- Forty-eight a year hold guide profiles down on a machine frame; eight share one profile.
- The profile is 60 mm wide and lies on a flat steel seat. Each side has a groove 4 mm deep, from 6 to 13 mm above the seat.
- The seat has an M6 thread 9 mm outside the profile's side. It reaches 13 mm further out and is 80 mm long.
- During alignment the profile shifts up to 1.5 mm sideways, and the clamp has to follow before it is tightened.
- When the axis overruns, the profile is pushed lengthways with 2.8 kN, so 350 N falls to each clamp.
- Dry hall, no access from below.

With access only from above, one M6 screw must do the clamping, so the piece works as a lever. Its toe is 6 mm thick and reaches 3 mm into the groove. Its heel stands on the seat behind the screw. A 1 mm relief under the middle makes sure that only heel and toe touch.

At about 5.8 kN screw force, with the heel 8 mm and the toe 10.5 mm from the screw, the toe presses with 2.5 kN. At a friction of 0.15 that holds 375 N under the profile, just above the 350 N asked; friction at the toe adds to it.

The screw hole is a slot with 4 mm of travel, so the clamp can follow the profile. A flanged head spans it. Across the slot the section is 33 x 11 mm and sees about 40 MPa, which 6061-T6 carries easily. The clamp is 40 mm long and milled from bar in two set-ups.

The model, in build123d:

```python
"""Toe clamp. About its screw. It stands on its heel, so the screw presses the toe into the profile's groove; the slot lets the profile be aligned."""

from build123d import *

PROFILE_W = 60
GROOVE_Z = (6, 13)
TOE_SCREW = 39
HEEL_Y = 6
TOE_RELIEF = 1
TOE_SLOT = 4
METRIC = {4: (0.7, 4.5, 7, 8), 5: (0.8, 5.5, 8.5, 10), 6: (1, 6.6, 10, 11), 8: (1.25, 9, 13, 15), 10: (1.5, 11, 16, 18)}


def block(x, y, z, mode=Mode.ADD):
    """A box between pairs of coordinates; a single number is a width about 0."""
    spans = [sorted(s) if isinstance(s, tuple) else (-s / 2, s / 2) for s in (x, y, z)]
    with Locations(tuple((a + b) / 2 for a, b in spans)):
        Box(*(b - a for a, b in spans), mode=mode)


TOE_HEEL, TOE_TIP = PROFILE_W / 2 - TOE_SCREW + 0.5, PROFILE_W / 2 - TOE_SCREW - 3

with BuildPart() as part:
    block(40, (TOE_HEEL, 10), (0, 12))
    block(40, (TOE_TIP, 0), (GROOVE_Z[0], 12))
    block(40, (TOE_HEEL, HEEL_Y), (0, TOE_RELIEF), Mode.SUBTRACT)
    with BuildSketch():
        SlotCenterToCenter(TOE_SLOT, METRIC[6][1], rotation=90)
    extrude(amount=12, mode=Mode.SUBTRACT)

result = part.part
```
